Folding bellows on a linear slide end at a fixed block, and their last rib has to be held flat against it. We need 500 pieces a year for this. Datum is the screw's axis. Two 30 mm shafts pass 50 mm to each side, the 20 mm screw passes in the middle, and a 10 mm hexagonal post stands 22.5 mm below it. Strips 64 to 87 mm to each side run up to the block, with their tops 25 mm below the axis. The bellows, with all this in place, drops on from above.

The bellows is 160 mm wide and reaches 30 mm above the axis; the block is 180 mm wide and 30.5 mm high on each side of the axis. A clamping plate behind the rib has M3 threads 24 and 68 mm to each side, 16.5 mm up. From behind the block, M3 screws come through 86 mm to each side at axis height and reach 3 mm beyond its face. Loads are just the pull of the cloth, among chips and dust.

Dropping on from above means that the openings for shafts, screw and post must be open below, so the plate is a comb. Two 34 mm slots clear the shafts by 2 mm, and a 24 mm slot clears screw and post. The plate ends 24 mm below the axis, 1 mm above the strips.

The block's screws reach only 3 mm, and they come from behind, so the plate itself must hold their thread. It is 3 mm DC01 steel, which gives six turns of M3; the same turns in soft aluminium would strip more easily.

It is laser-cut, 180 mm wide and 54 mm high, tapped, and powder coated black. Four countersunk holes take the rib's clamping screws from the block's side. They are sunk 0.5 mm deeper than the heads, so the plate still lies flat on the block.

The part in CadQuery (millimetres):

```python
"""Block frame, drawn lying flat: z is the screw's axis, y points up in use, and z = 0 is the face that lies on the block."""

import cadquery as cq

WIDTH = 180
SHAFT_Y = 50
EDGE = 0.5  # radius of the plate's outer corners
CLEAR = {3: 3.4, 4: 4.5, 8: 9, 14: 15}
SIDES = (-1, 1)
SUNK_HEAD = 6.72  # across the head of an ISO 10642 M3
FRAME_Y = 86  # screws of the bellows' frames
FRAME_SCREW = 3
CARRIAGE_LOW = -24
PLEAT_TOP = 30
FRAME_T = 3
HEAD_SUNK = 0.5
INNER_HOLES = [(side * y, 16.5) for y in (24, 68) for side in SIDES]
FRAME_EYE = 34
SCREW_NOTCH = 24


def comb(width, top, low, eye, thickness, radius):
    """A plate across the slide that reaches down round both shafts and the screw."""
    plate = (
        cq.Workplane("XY")
        .center(0, (top + low) / 2)
        .rect(width, top - low)
        .extrude(thickness)
        .edges("|Z")
        .fillet(radius)
    )
    for y, round_d in ((-SHAFT_Y, eye), (0, SCREW_NOTCH), (SHAFT_Y, eye)):
        notch = (
            cq.Workplane("XY")
            .moveTo(y - round_d / 2, 2 * low)
            .lineTo(y - round_d / 2, 0)
            .threePointArc((y, round_d / 2), (y + round_d / 2, 0))
            .lineTo(y + round_d / 2, 2 * low)
            .close()
            .extrude(thickness)
        )
        plate = plate.cut(notch)
    return plate


hole_d = FRAME_SCREW
hole_z = 0

frame = comb(WIDTH, PLEAT_TOP, CARRIAGE_LOW, FRAME_EYE, FRAME_T, EDGE)
frame = (
    frame.copyWorkplane(cq.Workplane("XY", origin=(0, 0, FRAME_T)))
    .pushPoints([(side * FRAME_Y, hole_z) for side in SIDES])
    .hole(hole_d)
)
# countersunk from the face that lies on the block
frame = (
    frame.copyWorkplane(cq.Workplane("back"))
    .pushPoints(INNER_HOLES)
    .cskHole(CLEAR[FRAME_SCREW], SUNK_HEAD + 2 * HEAD_SUNK, 90)
)

result = frame
```
